A full spool of welding wire, 12.7 kg, rides on the side of a robot's turning column. Design its support. Datum: the turning axis at foot level, x forward, z up; the mounting plane is vertical. The column offers four M10 threads on flat pads at x = ±50, z = 195 and 260. The spool's spindle is centred at (−125, 420); its foot is 92 mm across with four 6.6 mm holes on 76 mm, for M6 screws from the spool's side. The spool is 270 mm across, and its middle lies 86 mm out from the spindle's foot. A 20 mm pin that guides the wire, held by an M8 screw from behind, stands at (−100, 582). Allow twice the weight for hard stops. People change spools by hand here. 1,500 a year.

Pads, spindle and guide pin all stand on one plane, so a single plate can join them: 6 mm mild steel, laser cut, bent once and powder coated. At x = 20, z = 295 the column's cast rim comes within about 0.1 mm of the pads' plane, less than a casting holds, and could keep a plain plate off its pads. The web therefore has a window there, 60 mm wide and 16 mm high, cut by the same laser. Round the window the rim lies about 2 mm or more behind the plate.

Twice the weight is 250 N. At 89 mm from the plate's middle it bends the plate with 22 Nm. Even on 125 mm of width that is 22,000 / (125 x 6² / 6) = 29 MPa, low for S235. The web leans back from the pads to the spindle and, measured level, stays at least that wide between them: even at the window, 134 mm are left on its rear side alone.

The spindle's M6 threads are cut through the full 6 mm, so no nuts are needed behind. The pads get 11 mm holes and the guide pin 9 mm.

Near the top a flange is folded outward from the front edge, at a 9 mm radius. Corners are rounded and the edges of web, window and flange are broken by 0.4 mm, because hands reach in at every change of spool. The model leaves these breaks off and draws the edges sharp.

The model, in CadQuery:

```python
"""Spool holder, for the column's right side.

X is forward, Y is up (the brief's z) and Z points out from the pads to the spool.
The origin is level with the brief's datum, in the plane of the pads.
"""

import cadquery as cq

PAD_X = (-50, 50)
PAD_Z = (195, 260)
SPOOL_AT = (-125, 420)
HOLDER = 6
FOLD_R = 9

PAD_SCREWS = [(u, v) for u in PAD_X for v in PAD_Z]
GUIDE_AT = [(-100, 582)]

# corners (u, v, radius)
WEB = [(74, 172, 10), (74, 285, 20), (-78, 440, 60), (-78, 598, 0), (-78, 652, 0), (-140, 652, 10), (-235, 600, 20), (-200, 380, 60), (-74, 172, 10)]
FOLD_AT, FOLD_LENGTH = (-78, 598), 54
FOLD = [(0, 0, 0), (FOLD_LENGTH, 0, 0), (54, 96, 3), (40, 92, 6), (0, 42, 6)]


def plate(workplane, corners, thickness):
    """A laser-cut plate with rounded corners."""
    piece = workplane.polyline([(u, v) for u, v, _ in corners]).close().extrude(thickness)
    for u, v, radius in corners:
        if radius:
            middle = workplane.plane.toWorldCoords((u, v, thickness / 2))
            piece = piece.edges(cq.selectors.NearestToPointSelector(middle.toTuple())).fillet(radius)
    return piece


t, r = HOLDER, FOLD_R

# clears the column's cast rim, which swells out to the pads' plane
rim_window = cq.Workplane("XY").center(20, 292).rect(60, 16).extrude(t).edges("|Z").fillet(6)

web = (
    plate(cq.Workplane("XY"), WEB, t)
    .copyWorkplane(cq.Workplane("XY", origin=(0, 0, t)))
    .pushPoints(PAD_SCREWS)
    .hole(11)
    .pushPoints(GUIDE_AT)
    .hole(9)
    # spindle screws, M6 tapped through
    .center(*SPOOL_AT)
    .polarArray(76 / 2, 45, 360, 4)
    .hole(6)
    .cut(rim_window)
)

bend = (
    cq.Workplane("YZ", origin=(FOLD_AT[0], FOLD_AT[1], 0))
    .rect(FOLD_LENGTH, t, centered=False)
    .revolve(90, (0, t + r, 0), (-1, t + r, 0))
)
flange = plate(cq.Workplane("YZ", origin=(FOLD_AT[0] + r, FOLD_AT[1], t + r)), FOLD, t)

result = web.union(bend).union(flange)
```
